- Front panel of a narrow stand between two kitchen cabinets. It also holds the fire system's manual pull.
- Datum: outer face of the left leg, front of the legs, floor.
- The legs are 30 mm square tubes with 3 mm corner radii, at x = 0 to 30 and 228 to 258 mm. The stand's top begins at z = 875 mm.
- The pull station has a 167 x 155 mm face and a 150.6 x 138.6 mm body with spring clips for 1.2 mm sheet. Its centre is at x = 129, z = 786 mm.
- A bracket behind the pull station takes a 300 N tug. Its two ends, 60 mm high and centred at z = 786 mm, are 195.6 mm apart outside. They need something to be welded to between y = 8 and 25 mm.
- At least 150 mm stays open above the floor for mopping.
- Splashes and degreaser. Quantity: 100 a year.

The panel closes the gap between the legs and passes the tug from the bracket into them. One folded piece of 1.2 mm 304 sheet does both.

It is 198 mm wide, the distance between the legs, and runs from z = 157 to 875 mm. Its face lies 3 mm behind the front of the legs, where their rounded corners end and the flanks are flat.

Both sides turn back to y = 25 mm. These returns lie flat on the legs for welding and leave exactly the 195.6 mm that the bracket needs between them. Each return takes 150 N over the bracket's 60 mm height, about 2 MPa, so 1.2 mm is plenty.

The opening is 151 x 139 mm with 2 mm corners. That leaves 0.2 mm round the body, and the face covers the edge by 8 mm. A 19.5 mm strip remains above it and 23.5 mm on each side. Laser cutting makes outline and opening together.

The model, in OpenSCAD:

```openscad
// Spacer front.

$fn = 96;

sheet = 1.2;
stout = 3;

// Spacer
width = 258;
leg = 30;
legs = 875;
skirt = 157;
pull = [167, 155];
pull_z = 786;

bend = 1;  // inside radius, in thicknesses
eps = 0.01;

// An outline between limits, with its two low corners rounded.
module trough(x, y, r) {
    hull() {
        for (cx = [x[0] + r, x[1] - r])
            translate([cx, y[0] + r]) circle(r);
        translate([x[0], y[1] - 1]) square([x[1] - x[0], 1]);
    }
}

// Sheet bent up along both sides.
module folded(x, y, t = sheet) {
    difference() {
        trough(x, y, (bend + 1) * t);
        trough([x[0] + t, x[1] - t], [y[0] + t, y[1] + eps], bend * t);
    }
}

// The opening for a clip-in unit of that face size.
module cut_out(size, rim = 8, r = 2) {
    linear_extrude(10, center = true)
        offset(r = r)
            square([size[0] - 2 * (rim + r), size[1] - 2 * (rim + r)], center = true);
}

difference() {
    translate([0, 0, skirt])
        linear_extrude(legs - skirt)
            folded([leg, width - leg], [stout, leg - 5]);

    translate([width / 2, stout, pull_z])
        rotate([90, 0, 0])
            cut_out(pull);
}
```
